- Door plate that closes the rear of a sweeper's debris hopper and swings up to empty it.
- Datum: middle of the opening's lower edge.
- Opening: 620 mm wide, 294 mm high, flat.
- Seal: a foam frame on the door's inner face, 627 mm wide, from 10 mm below to 8 mm above the opening, squeezed from 10 to 7 mm.
- Hinge cheeks: 4 mm stainless plates joined to the inner face, their inner sides 314 mm left and right.
- Outer face: two upright ribs at 280 mm left and right carry a plastic rear panel.
- Worst load: fan suction of 2.6 kPa with a blocked inlet.
- Wet leaves, salt, grit; hosed out.
- One per machine, 50 a year.

Suction sizes the sheet. At 2.6 kPa the air presses the door onto its seal with 0.62 × 0.294 × 2,600 = 470 N. A 1.5 mm plate supported round that opening bends to about 60 MPa and bows some 3 mm, which is acceptable.

Stainless 304 stands wet, salty sweepings without a coating that grit would wear off. It also welds to the cheeks and ribs.

The plate is 644 mm wide, 4 mm beyond each cheek, which leaves a ledge for the weld. It starts 14 mm below the opening, so the whole seal has backing. A flange at the head turns outward and stiffens that edge.

The lower edge stays flat so that debris slides off. The price is a soft middle there: its sealing needs a test. One laser cut and one bend make the part.

The part in CadQuery (millimetres):

```python
"""Tailgate. z runs rearward from its inner face, which stands 7 behind the opening; y runs up from the opening's lower edge. A flange stiffens its head."""

from math import dist
import cadquery as cq

HOPPER_LIP = (-300, 750)
HOPPER_BROW = (-345, 1040)
HOPPER_T = 1.5
CHEEK_X = 314
CHEEK_T = 4

DOOR_H = dist(HOPPER_LIP, HOPPER_BROW)

half = CHEEK_X + CHEEK_T + 4
radius = 2
outer = radius + HOPPER_T

# side profile: flat door, bend, flange
result = (
    cq.Workplane("YZ")
    .moveTo(-14, 0)
    .hLine(DOOR_H + 24)
    .tangentArcPoint((outer, outer))
    .vLine(14)
    .hLine(-HOPPER_T)
    .vLine(-14)
    .tangentArcPoint((-radius, -radius))
    .hLineTo(-14)
    .close()
    .extrude(half, both=True)
)
```
